An oil burner fires straight down. Its air arrives in a sheet-metal cone round the nozzle and must be set spinning before it meets the spray, or the flame is long and smoky. This plate closes the cone's lower end and does that.

- Seat: a flat ring in the cone, 82 mm inside and flat out to 91 mm. Heights are from this ring.
- Nozzle tip on the axis, 16.7 up, with a 60° spray that must not wet the plate.
- Spark tips 13.5 up, 12 mm off the axis and 4.8 apart; keep metal at least 8 mm from them.
- Air: 72 m³/h from a small fan, so keep the speed near 10 m/s or less.
- About 400 °C, with flame below.

Quantity: 1,500 a year.

The spray is only 9.6 mm in radius when it reaches the seat (16.7 × tan 30°), so a 33 mm eye lets it through with about 7 mm to spare.

Round the eye I cut six windows and bend a vane up in each, at 45°, to turn the air. The vanes are 17 wide in 20 mm windows, so they fold without rubbing. They rise about 10 mm, which keeps them below the spark tips and about 10 mm away from them. Eye and windows together open about 25 cm² in the plate's plane; 0.02 m³/s through that is 8 m/s.

The disc is 90 mm across and lies on the flat of the ring. The windows' outer corners end at 41 mm radius, just where the ring begins, so none is covered.

At 400 °C zinc plating would not last and bare steel would rust between firings, so it is 1 mm stainless 304, laser cut, bent and tumbled.

The part in FreeCAD (millimetres):

```python
"""Swirl plate."""

import math

import FreeCAD as App
import Part
from FreeCAD import Vector

CONE_T = 1
SWIRL_D, SWIRL_EYE, VANES, VANE_R, VANE_W, VANE_L, VANE_ANGLE = 90, 33, 6, 28, 17, 13, 45
BEND_R = 2 * CONE_T  # outside of the bend


def sin(angle):
    return math.sin(math.radians(angle))


def cos(angle):
    return math.cos(math.radians(angle))


bend_y = 1 - BEND_R * math.tan(math.radians(VANE_ANGLE / 2))
vane_x = VANE_R - VANE_W / 2


def on_bend(radius, angle):
    """Point on the bend, at an angle from its start."""
    return Vector(vane_x, bend_y + radius * sin(angle), BEND_R - radius * cos(angle))


tip = Vector(vane_x, 1 + VANE_L * cos(VANE_ANGLE), VANE_L * sin(VANE_ANGLE))
outer_bend = [on_bend(BEND_R, a) for a in (0, VANE_ANGLE / 2, VANE_ANGLE)]
inner_bend = [on_bend(BEND_R - CONE_T, a) for a in (VANE_ANGLE, VANE_ANGLE / 2, 0)]
blade = Part.makePolygon([
    outer_bend[-1],
    tip,
    tip + Vector(0, -CONE_T * sin(VANE_ANGLE), CONE_T * cos(VANE_ANGLE)),
    inner_bend[0],
])
root = Part.makePolygon([
    inner_bend[-1],
    Vector(vane_x, -4, CONE_T),
    Vector(vane_x, -4, 0),
    outer_bend[0],
])
profile = Part.Wire([
    Part.Arc(*outer_bend).toShape(),
    *blade.Edges,
    Part.Arc(*inner_bend).toShape(),
    *root.Edges,
])
vane = Part.Face(profile).extrude(Vector(VANE_W, 0, 0))
window = Part.makeBox(
    VANE_W + 3,
    VANE_L + 4,
    CONE_T,
    Vector(VANE_R - (VANE_W + 3) / 2, VANE_L / 2 + 0.3 - (VANE_L + 4) / 2, 0),
)

plate = Part.makeCylinder(SWIRL_D / 2, CONE_T).cut(Part.makeCylinder(SWIRL_EYE / 2, CONE_T))
angles = [i * 360 / VANES for i in range(VANES)]
for angle in angles:
    plate = plate.cut(window.rotated(Vector(0, 0, 0), Vector(0, 0, 1), angle))
for angle in angles:
    plate = plate.fuse(vane.rotated(Vector(0, 0, 0), Vector(0, 0, 1), angle))

result = plate.removeSplitter()
Part.show(result)
```
